The pedestal of an X-ray table is open at the front for a 100 mm wide neck that moves up and down on the centreline, and one panel on each side of it closes the rest, which makes 500 a year. From the centreline and the floor, an inner frame offers a flat flange between 305 and 380 mm out, with M4 threads 322 mm out at heights of 100, 610 and 1,120 mm. The side cover begins 346 mm out, the base plate's top is at 20 mm, and the cap above has an arched opening of 675.4 mm radius centred on the centreline at 631 mm. The lift carriage moves with the neck on both sides of the panel: 6.5 mm in front of the flange's face, and behind that face with screw heads that pass 3.5 mm away, 65 mm out. An earth stud is welded to the panel's back, 290 mm out at a height of 1,215 mm. The panel is in plain view and comes off for service.

A flat panel suits this opening: it lies on the frame's flange and comes away with three M4 x 10 screws and the plug of its earth wire. I laser-cut it from 4 mm sheet of levelled S235 and powder-coat it.

Its inner edge is 55 mm from the centreline, 5 mm clear of the moving neck. The outer edge, at 345 mm, leaves a 1 mm seam to the side cover. The foot starts at 22 mm, just above the base plate. At the top the edge follows the cap's arch with a radius of 674 mm, so the gap stays an even 1.5 mm and the cap can be lifted off without touching the panel.

All screws sit on the outer side, because the frame offers no support near the neck. The inner 250 mm therefore stands free and gives if someone leans on it, which sets the sheet's thickness. Under 100 N at its free edge, midway between two screws, a sheet of 1.5 mm would bend by about 17 mm, taken as a cantilever 510 mm wide, the pitch of the screws, and its twist between them would add about 30 mm. So it would meet the moving screw heads 3.5 mm behind it and open a gap for fingers at the carriage in front. At 4 mm the panel bends by 0.9 mm and twists by 1.6 mm, which opens the gap in front from 2.5 to 5 mm. The extra 2.5 mm lies on the outside, so the panel stands proud of the side cover and the cap by as much. It weighs 11.3 kg, which one person can lift off.

The frame's own give comes on top and is not in this sum, and the screw heads behind leave only 1 mm for it. So I ask the lift carriage's designer to sink the heads 65 mm out by 10 mm into the carriage's 25 mm plate, on screws 10 mm shorter; that leaves 13.5 mm behind the free edge. The edges are broken by 0.3 mm for the hands that remove it.

CAD program (CadQuery, mm):

```python
"""Front panel."""

import math
import cadquery as cq

CLEARANCE = {3: 3.4, 4: 4.5, 5: 5.5, 6: 6.6, 8: 9, 10: 11, 12: 13.5, 16: 17.5}

EDGE_BREAK = 0.3

PED_X = (-1345, -985)
SEAM_Z = 1210
SKIN = 1.5
FRONT_SHEET = 4  # stiff enough to be leaned on at its free edge
FRONT_X = (PED_X[1] - SKIN, PED_X[1] - SKIN + FRONT_SHEET)  # from the frame's flange outward
DOOR_Y = 345
DOOR_CROWN = 1305
SLOT_Y = 55
BASE_H = 20
PANEL_ROWS = (100, 610, 1120)
HOME = (-984, 200, 662)  # the panel's middle, to the whole millimetre


def door_arch(y):
    """Height of the door's arched top at y."""
    rise = DOOR_CROWN - SEAM_Z
    radius = (DOOR_Y ** 2 + rise ** 2) / (2 * rise)
    return DOOR_CROWN - radius + math.sqrt(radius ** 2 - y ** 2)


def make_front_panel():
    sheet = cq.Workplane("YZ", origin=(FRONT_X[0], 0, 0))
    middle = (SLOT_Y + DOOR_Y) / 2
    panel = (
        sheet.moveTo(SLOT_Y, BASE_H + 2)
        .lineTo(DOOR_Y, BASE_H + 2)
        .lineTo(DOOR_Y, SEAM_Z)
        .threePointArc((middle, door_arch(middle)), (SLOT_Y, door_arch(SLOT_Y)))
        .close()
        .extrude(FRONT_SHEET)
        .faces("<X or >X")
        .edges()
        .chamfer(EDGE_BREAK)
    )
    screw_holes = (
        sheet.workplane(offset=-1)
        .pushPoints([(DOOR_Y - 23, z) for z in PANEL_ROWS])
        .circle(CLEARANCE[4] / 2)
        .extrude(FRONT_SHEET + 2)
    )
    return panel.cut(screw_holes).translate(tuple(-v for v in HOME))


result = make_front_panel()
```
